Behind the face of a desktop robot, a 4 g camera board has to be held so that its lens can be centred in a small window, which leaves the barrel 0.3 mm of play all round. Measured from the lens axis at the board's back face, the board is 25 x 23.8 mm with its middle 2.5 mm above the axis, and has holes for 2 mm screws at x ±10.5, y 0 and 12.5 mm; the one at x 10.5, y 0 is taken by a long screw from the front. A cable socket, 20 mm wide and 2.5 mm deep, sits behind the board's lower part with a 16 mm flat cable leaving backward at y -10 mm, and the face offers two posts for 2 mm screws at x 0, y -15.5 and 21.5 mm, ending 3 mm behind the board. The back of an eye's cap, a disc 38.8 mm across about x -32, y 0, comes to x -12.6 beside the board, from 0.7 mm behind the board's back face to 0.9 mm in front of it; 10,000 a year.

With 4 g to carry, position matters more than strength. A 2 mm ABS plate lies on the face's two posts, and four short posts on it bear the board.

These are 3 mm high, which clears the 2.5 mm socket by half a millimetre. Their 1.6 mm pilots go right through the plate, so a 2 mm screw finds 5 mm of depth. The fourth post receives the long screw from the front, which ties board and window together.

The plate's own two holes are 2.6 mm wide. A 2 mm screw then allows 0.3 mm each way, the same as the play round the barrel, so that the lens can be centred before the screws are tightened. Toward the eye's cap, though, a fully round cap bars the way: the lower post on that side stops 0.04 mm short of it, and the board 0.1 mm. A slimmer post would still leave the board too close, so I ask the cap's designer for a flat 0.4 mm deep on that edge, over its rear 2 mm, which leaves 0.44 mm beside the post and 0.5 mm beside the board. The cap also goes in half a turn round, so its opposite edge needs the same flat. Until the cap has both, the lens can't use its full play toward that eye.

A 19 x 3 mm slot lets the flat cable out straight behind its socket. Posts, holes and slot all lie along one pull, and the mould parts at the flat back.

The part in OpenSCAD (millimetres):

```openscad
// Camera holder. x and y run from the lens axis and z points forward; the board's back face lies at z = 33.6, not 0.

$fn = 96;
eps = 0.01;

DRAFT = 0.6;
// 2 mm tapping screws
PILOT = 1.6;
CLEAR = 2.2;
BOSS = 4.2;
LEAD_IN = 0.3;
CAMERA = [25, 23.8, 1.1];  // Raspberry Pi Camera Module 3 Wide
CAMERA_SHIFT = 2.5;
CAMERA_Z = 33.6;
CAMERA_HOLES = [[-10.5, 0], [-10.5, 12.5], [10.5, 12.5], [10.5, 0]];  // the last one takes the long screw from the front
HOLDER_Z = 28.6;
HOLDER_T = 2;
HOLDER_SCREWS = [[0, -15.5], [0, 21.5]];

// What the draft takes off a side between two heights.
function lean(root, tip) = abs(tip - root) * tan(DRAFT);

// A boss or core pin: d across at its tip, growing toward its root.
module peg(d, root, tip) {
    r_root = d / 2 + lean(root, tip);
    translate([0, 0, min(root, tip)])
        cylinder(h = abs(tip - root),
                 r1 = tip > root ? r_root : d / 2,
                 r2 = tip > root ? d / 2 : r_root);
}

// A chamfer at the upward-facing mouth of a hole.
module lead_in(d, mouth) {
    translate([0, 0, mouth - 2 * LEAD_IN])
        cylinder(h = 2 * LEAD_IN + eps, r1 = d / 2 - LEAD_IN, r2 = d / 2 + LEAD_IN + eps);
}

// A drafted hole with a lead-in, d across half way down.
module pilot(d, mouth, end) {
    peg(d - lean(mouth, end), mouth + eps, end - eps);
    lead_in(d, mouth);
}

module rounded_rectangle(size, r) {
    offset(r = r)
        square([size[0] - 2 * r, size[1] - 2 * r], center = true);
}

module slot(length, width) {
    hull()
        for (x = [-1, 1] * (length - width) / 2)
            translate([x, 0])
                circle(d = width);
}

module plate() {
    difference() {
        union() {
            translate([0, CAMERA_SHIFT - 1.5])
                rounded_rectangle([CAMERA[0] + 1, CAMERA[1] + 5], 2);
            hull()
                for (p = HOLDER_SCREWS)
                    translate(p)
                        circle(d = 8);
        }
        // wide, so that the lens is set in its window
        for (p = HOLDER_SCREWS)
            translate(p)
                circle(r = CLEAR / 2 + 0.2);
        translate([0, -10])
            slot(19, 3);
    }
}

top = HOLDER_Z + HOLDER_T;

difference() {
    union() {
        translate([0, 0, HOLDER_Z])
            linear_extrude(height = HOLDER_T)
                plate();
        for (p = CAMERA_HOLES)
            translate(p)
                peg(BOSS - 0.1, top - eps, CAMERA_Z);
    }
    for (p = CAMERA_HOLES)
        translate(p)
            pilot(PILOT, CAMERA_Z, HOLDER_Z);
}
```
